Four of these hang a small camera under a toy quadcopter and keep the rotors' shake out of its picture.

Each joins two level plates, 1.2 mm thick and 6 mm apart, through a 6.4 mm hole in each plate. The holes lie at the corners of a 39 mm square, in round plate ends 12 mm across. The lower plate and what it carries weigh 17 g, and they hang from the upper plate, so the dampers work in tension.

In hover the shake comes at 73 Hz. No more than a fifth of it may reach the camera, and the plate shouldn't sag by more than 1 mm. The parts are fitted by hand, without tools or glue, and must stay soft in winter.

Quantity: 400,000 a year.

To pass a fifth of 73 Hz, the camera must bounce below 73 / √6 = 30 Hz. With 17 g on four dampers that allows at most 0.15 N/mm each. The limit on sag asks for at least 0.04 N/mm. The aim is 0.08 N/mm: about 22 Hz, a tenth of the shake and 0.5 mm of sag. The rate is to be tested.

A solid plug of this size would be too stiff. The damper is therefore a flat hollow ball, 12 mm across and 4 mm high, with a skin of only 0.5 mm that bends as the plates part. Silicone of 25 Shore A stays soft in the cold.

At each end a 6.4 mm neck fills the plate's hole, and a 12 mm head beyond it carries the pull. The head is bevelled, so it can be drawn through by hand. A 4.8 mm bore runs right through, which lets the head fold. It also lets the part be stripped off the core that forms the hollow, after pressing between two mould halves.

CAD program (FreeCAD, mm):

```python
"""Damper. A flat hollow ball, whose two thin faces flex, with a neck and a head for each plate."""

import FreeCAD as App
import Part
from FreeCAD import Vector

PLATE_T = 1.2
DAMPER_D = 12
DAMPER_NECK, DAMPER_HEAD, DAMPER_GAP, DAMPER_WALL = 6.4, 1.2, 6, 0.8  # 25 Shore A
DAMPER_BALL_D, DAMPER_BALL_H, DAMPER_SKIN, DAMPER_SHOULDER = DAMPER_D, 4, 0.5, 0.5  # 0.08 N/mm each

neck, bore, plate = DAMPER_NECK / 2, DAMPER_NECK / 2 - DAMPER_WALL, DAMPER_GAP / 2
head, shoulder, face = plate + PLATE_T, neck + DAMPER_SHOULDER, DAMPER_BALL_H / 2
inside, flat = face - DAMPER_SKIN, DAMPER_BALL_D / 2 - face

points = [(flat, face), (neck, face), (shoulder, plate - DAMPER_SKIN), (shoulder, plate), (neck, plate), (neck, head),
          (DAMPER_D / 2, head), (DAMPER_D / 2, head + 0.5), (DAMPER_D / 2 - 1.2, head + DAMPER_HEAD),
          (bore, head + DAMPER_HEAD), (bore, inside), (flat, inside)]
upper = Part.makePolygon([Vector(r, 0, z) for r, z in points])
lower = Part.makePolygon([Vector(r, 0, -z) for r, z in reversed(points)])
outer_arc = Part.Arc(Vector(flat, 0, -face), Vector(flat + face, 0, 0), Vector(flat, 0, face)).toShape()
inner_arc = Part.Arc(Vector(flat, 0, inside), Vector(flat + inside, 0, 0), Vector(flat, 0, -inside)).toShape()

profile = Part.Face(Part.Wire([outer_arc] + upper.Edges + [inner_arc] + lower.Edges))
damper = profile.revolve(Vector(0, 0, 0), Vector(0, 0, 1), 360)

result = damper
Part.show(result)
```
